A small laser rangefinder looks down from under a drone's arm to judge its landing. Design the piece that holds it, 40 a year. Datum: a point on the arm's axis, x outward along the arm, z square to it, up.

The arm is a 25 mm tube. A cap above it ends 0.5 mm over the axis and is drawn down by M3 × 20 screws at (0, ±16.5), heads seated at z = 8. The sensor is 28 mm across, 15 mm high and 12 g. Its back lies at z = −23, centred on (5.5, −13), with M3 threads 6 mm deep at (14.5, −18) and (14.5, −8). Its 3 mm lead leaves the tube's underside at x = 11 and enters the sensor's back at (11, −1.7).

A fairing round the arm ends at x = −7 beside the axis. Its end is upright and the arm rises outward by 5°, so level with the sensor's back it ends at x = −9.1. Jolts reach 96 m/s², little over 1 N here. The position must survive vibration and rain.

With about 1 N to carry, the piece can be small. It is half a tube clamp with a plate under it, printed as one in PA12 powder.

The clamp block is only 10 mm long and 42 mm wide, enough for one screw on each side of the tube. Pockets in its underside hold the nuts against turning.

Below it lies a 3 mm disc of the sensor's own diameter. M3 × 8 screws from above pass through it and reach 5 mm into the 6 mm threads. The disc is cut off flat at x = −5, level with the block's face, so it stays about 4 mm clear of the fairing, and the block's top 2 mm. The sensor's own rim reaches x = −8.5 and clears it by only 0.6 mm, so the clamp must not be set further in.

A round notch of 8 mm in the disc's edge lets the lead drop almost straight from the arm into the sensor. One nut pocket runs on through the disc, since its nut would otherwise be walled in.

The model, in CadQuery:

```python
"""Rangefinder bracket."""

import math

import cadquery as cq

ARM_D = 25
SIDE_LEAD_STATION = 246
LEAD_HOLE = 8
BRACKET_W = 42
BRACKET_H = 20
CLAMP_SCREW_Y, CLAMP_GAP = 16.5, 1
M3_CLEAR = 3.4
RANGER_STATION = 235
RANGER_CLAMP_L = 10
RANGER_AT = (5.5, -13, -23)
RANGER_D = 28
NUT_SEAT, NUT_POCKET = 7, 5.9

RANGER_CLAMP_HOLES = [(0, -CLAMP_SCREW_Y), (0, CLAMP_SCREW_Y)]
RANGER_SCREWS, RANGER_LEAD = [(9, -5), (9, 5)], (SIDE_LEAD_STATION - RANGER_STATION, -1.7)

x, y, z = RANGER_AT

# Lower half of a square block round the arm tube: it takes the nuts
clamp = (
    cq.Workplane("XY", origin=(0, 0, -BRACKET_H))
    .box(RANGER_CLAMP_L, BRACKET_W, BRACKET_H - CLAMP_GAP / 2, centered=(True, True, False))
    .edges("|X and <Z")
    .fillet(1.5)
    .cut(cq.Workplane("YZ").circle(ARM_D / 2).extrude(50, both=True))
)

# Round plate under the rangefinder, cut off flush with the clamp
flat_x = -RANGER_CLAMP_L / 2
half_chord = math.sqrt((RANGER_D / 2) ** 2 - (x - flat_x) ** 2)
plate_t = -z - BRACKET_H
plate = (
    cq.Workplane("XY", origin=(0, 0, z))
    .moveTo(flat_x, y - half_chord)
    .threePointArc((x + RANGER_D / 2, y), (flat_x, y + half_chord))
    .close()
    .extrude(plate_t)
)
screws = (
    cq.Workplane("XY", origin=RANGER_AT)
    .pushPoints(RANGER_SCREWS)
    .circle(M3_CLEAR / 2)
    .extrude(plate_t)
)
lead = (
    cq.Workplane("XY", origin=(0, 0, z))
    .center(*RANGER_LEAD)
    .circle(LEAD_HOLE / 2)
    .extrude(plate_t)
)
plate = plate.cut(screws).cut(lead)

# Clamp screws, with nut pockets open at the bottom
clamp_screws = (
    cq.Workplane("XY")
    .pushPoints(RANGER_CLAMP_HOLES)
    .circle(M3_CLEAR / 2)
    .extrude(-BRACKET_H)
)
nuts = (
    cq.Workplane("XY", origin=(0, 0, z))
    .pushPoints(RANGER_CLAMP_HOLES)
    .polygon(6, NUT_POCKET / math.cos(math.pi / 6))
    .extrude(-z - NUT_SEAT)
)

result = clamp.union(plate).cut(clamp_screws).cut(nuts)
```
